Each end link of a chain bracelet needs an attachment point on its outside. The link is a round band, 11.3 mm outside and 4.5 mm wide, domed across its width to a 4 mm radius. Taking the link's centre as datum, its crown is at radius 5.65 mm. The attachment stands there, in the plane of the link's circle, and points outward.

A loop of flat wire, 1.5 mm wide and 0.8 mm thick, hangs in it and has to swing freely. The pull is up to 35 N, straight outward, and must not tear it open or off. The link can take hard-soldering heat.

Two per bracelet makes 4,000 a year. Expect sweat and soap. The look is polished silver, the budget is not, and nickel is ruled out.

I bend a teardrop from round brass C260 wire, hard solder it to the crown, and silver plate it with the chain.

The bow has a 1.55 mm centre-line radius in 1 mm wire. Its opening is 2.1 mm, so the 1.5 mm loop has 0.6 mm to swing in. Soldering leaves the wire soft. At about 130 MPa the bow goes oval near 56 N, while 0.7 mm wire would give way near 19 N.

The legs close in by 17° each, so the feet meet the crown almost side by side, where it falls away least. They are ground flat, 3.4 mm from the bow's centre, and solder fills the small wedge left by the link's curve. Together they cover about 1.6 mm², so 35 N puts some 21 MPa on the joint.

The part in FreeCAD (millimetres):

```python
"""Eye. The origin is the bow's centre, 9.05 mm out from the link's centre, and +X points outward."""

import math

import FreeCAD as App
import Part
from FreeCAD import Vector

EYE_WIRE, EYE_R, EYE_LEG, EYE_TAPER = 1, 1.55, 3.25, 17
EYE_FOOT = 3.4  # from the middle of the eye to its feet

sin, cos = math.sin(math.radians(EYE_TAPER)), math.cos(math.radians(EYE_TAPER))
bow_x, bow_y = -EYE_R * sin, -EYE_R * cos
leg_x, leg_y = bow_x - EYE_LEG * cos, bow_y + EYE_LEG * sin

path = Part.Wire([
    Part.LineSegment(Vector(leg_x, leg_y, 0), Vector(bow_x, bow_y, 0)).toShape(),
    Part.Arc(Vector(bow_x, bow_y, 0), Vector(EYE_R, 0, 0), Vector(bow_x, -bow_y, 0)).toShape(),
    Part.LineSegment(Vector(bow_x, -bow_y, 0), Vector(leg_x, -leg_y, 0)).toShape(),
])

profile = Part.Wire(Part.makeCircle(EYE_WIRE / 2, Vector(leg_x, leg_y, 0), Vector(cos, -sin, 0)))
eye = path.makePipeShell([profile], True, False)

# trim the feet square
feet = Part.makeBox(
    EYE_WIRE, 4 * EYE_R, 2 * EYE_WIRE,
    Vector(-EYE_FOOT - EYE_WIRE, -2 * EYE_R, -EYE_WIRE),
)

result = eye.cut(feet)
Part.show(result)
```
